A drone's battery pack slides in from the tail and is changed with one hand. Design the pack's lower housing, including what holds the pack in the aircraft.

Origin at the aircraft's centre, y forward, z = 0 on the rails that carry the pack:
- Contents: cell 27 × 60 × 10.5 mm, y −56 to 4. Board 27.4 × 11 × 0.8 mm centred at y = 10.8, underside at z = 7.1. On it, an 8 mm wide socket faces forward at y = 17.5, and an 8 mm wide USB socket faces right.
- A lid closes the top at z = 12.4.
- Guides 30.2 mm apart; front stop at y = 17.5.
- Under the pack, a channel 10.8 mm wide with its floor at z = −4.6 runs from y = −30 back to −60. The floor has a window 10.6 mm wide from y = −57.7 to −53.5.
- Behind y = −60, at most 14 mm wide.
- Thumb release at 3 to 6 N; overpressing must do no harm.
- 100,000 a year.

The pack needs a latch that costs no extra piece, so a tongue is moulded under the tray. ABS bends enough for this and welds to a lid of the same plastic.

The tongue is 10 mm wide and 2 mm thick, and runs back from y = −39 to −66, where a ridge gives the thumb its hold. Its barb reaches 1.1 mm into the window. Lifting it out takes about 4.6 N at the ridge, with 4.6 × 26.5 / 6.7 = 18 MPa at the root. The gap above the tongue is 2.8 mm at the tip, so the tray's own floor stops a hard press at between 6 and 7 N. Three gussets spread the root's moment into the floor.

The box is 30 mm wide with 1.1 mm walls. A cross rib separates cell and board, and four short ribs carry the board at z = 7.1. Notches in the front and right walls let the sockets through. Behind the cell the tray narrows, then widens again to 13.2 mm, as a grip to pull on.

CAD program (build123d, mm):

```python
"""Battery tray."""

import math
from build123d import *

WALL = 1.2
BELLY_Z = 7.5
FLOOR_Z = BELLY_Z + WALL
KEEL_Z = 4.4
SMALL_T = 0.8
BATTERY_Z, BATTERY_H, BATTERY_WALL, BATTERY_FRONT, BATTERY_X = FLOOR_Z + 0.3, 13.5, 1.1, 17.5, 15
BATTERY_PLAN = [(0, BATTERY_FRONT), (BATTERY_X - 0.5, BATTERY_FRONT), (BATTERY_X, BATTERY_FRONT - 1.1), (BATTERY_X, -58.8), (5.4, -59.6), (6.6, -66.3), (0, -66.3)]  # its tail is a grip
LATCH_ROOT = -39
LATCH_Y = -57.5
LATCH_END = -66
LATCH_W = 10
LATCH_T = 2
LATCH_GAP = (1.25, 2.8)
LATCH_CATCH = 1.1
LATCH_RAMP = 3.2
PACK_BOARD_SIZE, PACK_BOARD_Y, PACK_BOARD_Z = (27.4, 11), 10.8, 7.1
SOCKET_W = 8
USB_W = 8


def slope(degrees):
    return math.tan(math.radians(degrees))


def both_sides(half):
    """A whole outline, anticlockwise, from its right half given front to back. Middle points on a straight edge are dropped."""
    half = [p for p, q in zip(half, [half[1], *half[:-1]]) if p[0] or p[1] != q[1]]
    return half[::-1] + [(-p[0], *p[1:]) for p in half if p[0]]


def rectangle(x0, y0, x1, y1):
    return [(x0, y0), (x1, y0), (x1, y1), (x0, y1)]


def inset(outline, by):
    """An anticlockwise outline moved inward; by is one distance, or one for each corner."""
    points, moved = [Vector(p[0], p[1]) for p in outline], []
    for k, p in enumerate(points):
        a, b = (p - points[k - 1]).normalized(), (points[(k + 1) % len(points)] - p).normalized()
        step = Vector(-a.Y - b.Y, a.X + b.X) * ((by[k] if isinstance(by, list) else by) / (1 + a.dot(b)))
        moved.append((p.X + step.X, p.Y + step.Y))
    return moved


def ring(outline, z, corner=0):
    """The edges of an outline at one height, or at one for each corner, with its corners rounded from that far back."""
    points, arcs = [Vector(p[0], p[1], z[k] if isinstance(z, list) else z) for k, p in enumerate(outline)], []
    for k, p in enumerate(points):
        a, b = p - points[k - 1], points[(k + 1) % len(points)] - p
        back = min(corner[k] if isinstance(corner, list) else corner, 0.48 * a.length, 0.48 * b.length)
        arcs.append((p - a.normalized() * back, p, p + b.normalized() * back, back))
    edges = []
    for (start, p, end, back), after in zip(arcs, arcs[1:] + arcs[:1]):
        edges += [Edge.make_bezier(start, p, end)] * bool(back) + [Edge.make_line(end, after[0])]
    return edges


def skin(*levels, corner=0):
    """A faceted solid through levels (outline, height) of as many corners each; the first and the last are flat."""
    rings = [ring(outline, z, corner) for outline, z in levels]
    faces = [Face(Wire(rings[0])), Face(Wire(rings[-1]))]
    for lower, upper in zip(rings, rings[1:]):
        for a, b in zip(lower, upper):
            p, q, r, t = a @ 0, a @ 1, b @ 1, b @ 0
            flat = a.geom_type == GeomType.LINE and abs((q - p).cross(t - p).normalized().dot(r - p)) < 1e-8
            faces.append(Face(Wire.make_polygon([p, q, r, t])) if flat else Face.make_surface_from_curves(a, b))
    return Solid(Shell(faces)).fix()


def prism(outline, z0, z1, draft=0, corner=0):
    """The outline at z0, narrowing toward z1 by the draft."""
    if not draft:
        return Solid.extrude(Face(Wire(ring(outline, z0, corner))), (0, 0, z1 - z0))
    return skin((outline, z0), (inset(outline, abs(z1 - z0) * slope(draft)), z1), corner=corner)


def rib(x0, y0, x1, y1, z0, z1):
    """A rib of that plan at its tip z0, growing toward its root z1."""
    return prism(rectangle(x0, y0, x1, y1), z0, z1, -0.6)


def across(profile, half=60):
    """A side profile (y, z) carried right across the body."""
    return Solid.extrude(Face(Wire.make_polygon([(-half, y, z) for y, z in profile])), (2 * half, 0, 0))


def along(profile, y0, y1):
    """A cross profile (x, z) carried along the body."""
    return Solid.extrude(Face(Wire.make_polygon([(x, y0, z) for x, z in profile])), (0, y1 - y0, 0))


def pair(shape):
    return [shape, shape.mirror(Plane.YZ)]


def battery_form(wall):
    """The tray's outside, or with wall the room in it; z = 0 under its floor."""
    plan, top = inset(both_sides(BATTERY_PLAN), wall), BATTERY_H - BATTERY_WALL + wall
    half = BATTERY_X - wall
    with BuildPart() as form:
        add(prism(plan, top, wall, 0.6))
        add(along([(half, top), (-half, top), (-half, 2.5 + 0.3 * wall), (1.7 - half - 0.5 * wall, wall), (half - 1.7 + 0.5 * wall, wall), (half, 2.5 + 0.3 * wall)], -70, 20), mode=Mode.INTERSECT)
    return form.part


def battery_notches():
    """For the USB receptacle in the right wall, and for the socket in the front wall."""
    sill = PACK_BOARD_Z + SMALL_T - 0.4
    return [prism(rectangle(13, PACK_BOARD_Y - USB_W / 2 - 0.2, 16, PACK_BOARD_Y + USB_W / 2 + 0.2), sill, BATTERY_H, -1),
            prism(rectangle(-SOCKET_W / 2 - 0.2, 15, SOCKET_W / 2 + 0.2, 19), sill, BATTERY_H, -1)]


def latch_top(y):
    """The height of the latch's upper face, under the tray's floor."""
    return -LATCH_GAP[0] + (LATCH_GAP[0] - LATCH_GAP[1]) * (y - LATCH_ROOT) / (LATCH_END - LATCH_ROOT)


def latch_gap(end):
    """The wedge of air between tongue and tray; it widens toward the tail on both sides."""
    rise = 0.25 * (end - LATCH_ROOT) / (LATCH_END - LATCH_ROOT)
    return across([(LATCH_ROOT, -0.25), (end, rise - 0.25), (end, latch_top(end)), (LATCH_ROOT, latch_top(LATCH_ROOT))], LATCH_W / 2)


def latch():
    """A tongue under the tray, with a barb and a ridge for the thumb."""
    barb, riser = KEEL_Z - LATCH_CATCH - BATTERY_Z, LATCH_ROOT + LATCH_T

    def under(y):
        return y, latch_top(y) - LATCH_T

    with BuildPart() as tongue:
        add(across([(riser + 0.2, 0.5), (LATCH_END + 0.5, 0.5), (LATCH_END + 0.5, -1), (LATCH_END, -1), (LATCH_END, barb), (LATCH_END + 1.1, barb), under(LATCH_END + 1.5), under(LATCH_Y),
                    (LATCH_Y + 0.02, barb), (LATCH_Y + 0.7, barb), under(LATCH_Y + LATCH_RAMP), under(riser - 0.8), (riser, -2.2)], LATCH_W / 2))
        add(latch_gap(LATCH_END - 0.1), mode=Mode.SUBTRACT)
        for x in (-3.5, 0, 3.5):  # gussets spread its moment over the floor
            add(Pos(x, 0) * across([(riser - 0.5, 0.5), (riser + 6, 0.5), (riser + 6, 0), (riser - 0.5, -2.4)], 0.5))
    return tongue.part


edge, shelf = PACK_BOARD_Y - PACK_BOARD_SIZE[1] / 2, PACK_BOARD_Z + SMALL_T
with BuildPart() as fittings:
    add(rib(-8, edge - 1.2, 8, edge - 0.05, shelf - 0.1, 0))  # between cell and board
    add([half for y in (edge + 0.1, edge + PACK_BOARD_SIZE[1] - 4) for half in pair(rib(12.8, y, 15, y + 1.15, PACK_BOARD_Z, 0))])
with BuildPart() as tray:
    add(battery_form(0))
    add(battery_form(BATTERY_WALL) - fittings.part, mode=Mode.SUBTRACT)
    add(battery_notches(), mode=Mode.SUBTRACT)
    add(latch())

result = tray.part
```
